One soft seal is wanted for the sliding sleeve of a helium coupling. It closes on a fixed stem when parted, and on the port's nose while connecting.

Depths run inward from the sleeve's front face.

- Sleeve recess: 15.2 mm diameter to 1.8 mm, then an undercut of 16 mm to the floor at 2.8 mm. The floor's inner edge is at 10.55 mm.
- Stem head: 60 degree cone reaching 12.4 mm diameter at 1.2 mm, then cylindrical to the face. A metal stop fixes this position.
- Port nose: flat, arrives at depth 0 and seals on a 14.4 mm circle.
- The seal must not be blown out or dragged out at 24 bar.
- Clean helium, a trace of vacuum grease, 10 to 50 °C.
- 6,000 a year.

Two sealing edges in one small recess are best made as one moulding. Chloroprene is moulded straight into the sleeve, where it bonds and fills the 16 mm undercut that keys it against the gas.

The seat is a step with an 11.1 mm bore and its top at 1.5 mm depth, rounded 0.3 mm. The stem's cone presses that edge in by 0.3 mm, and the metal stop prevents more. The bore leaves a narrow ring of the recess floor bare inside it, so rubber stays off the metal stop.

For the port's nose, a tapered bead stands 0.4 mm proud on the 14.4 mm circle. Its crest is 0.3 mm wide and its foot lies 0.5 mm below the face, so it has room to spread when the nose flattens it.

The bead's inner wall is 13.6 mm in diameter, 0.6 mm a side clear of the stem head.

The model, in OpenSCAD:

```openscad
// Seat seal. Drawn as moulded. Its seat shuts on the stem; its bead seals on the port's nose while connecting.
// z runs outward along the axis. The sleeve's front face is at z = 33.8 (FACE_Z), so a depth is 33.8 less z.

$fn = 96;

FACE_Z = 33.8;
// the seal's recess, and the undercut that keys it in
SEAL_D = 15.2;
SEAL_Z = 31;
KEY_D = 16;
KEY_W = 1;
// the seat's edge, which the stem's cone presses in by 0.3
SEAT_D = 11.1;
SEAT_Z = 32.3;
SEAT_R = 0.3;
// with seat and bead pressed home the rubber fills 86% of its room
MOUTH_D = 13.6;
BEAD_H = 0.4;
BEAD_FOOT = 0.5;
BEAD_W = 0.3;

seat = SEAT_D / 2;
mouth = MOUTH_D / 2;
recess = SEAL_D / 2;
key = KEY_D / 2;
bead = (mouth + recess) / 2;

// points of an arc about c, from angle a to angle b
function arc(c, r, a, b, steps = $fn / 4) =
    [for (i = [0 : steps]) let (t = a + (b - a) * i / steps) c + r * [cos(t), sin(t)]];

module section() {
    polygon(concat(
        [
            [seat, SEAL_Z],
            [key, SEAL_Z],
            [key, SEAL_Z + KEY_W],
            [recess, SEAL_Z + KEY_W],
            [recess, FACE_Z - BEAD_FOOT],
            [bead + BEAD_W / 2, FACE_Z + BEAD_H],
            [bead - BEAD_W / 2, FACE_Z + BEAD_H],
            [mouth, FACE_Z - BEAD_FOOT]
        ],
        arc([mouth - SEAT_R, SEAT_Z + SEAT_R], SEAT_R, 0, -90),
        arc([seat + SEAT_R, SEAT_Z - SEAT_R], SEAT_R, 90, 180)
    ));
}

module seal() {
    rotate_extrude() section();
}

seal();
```
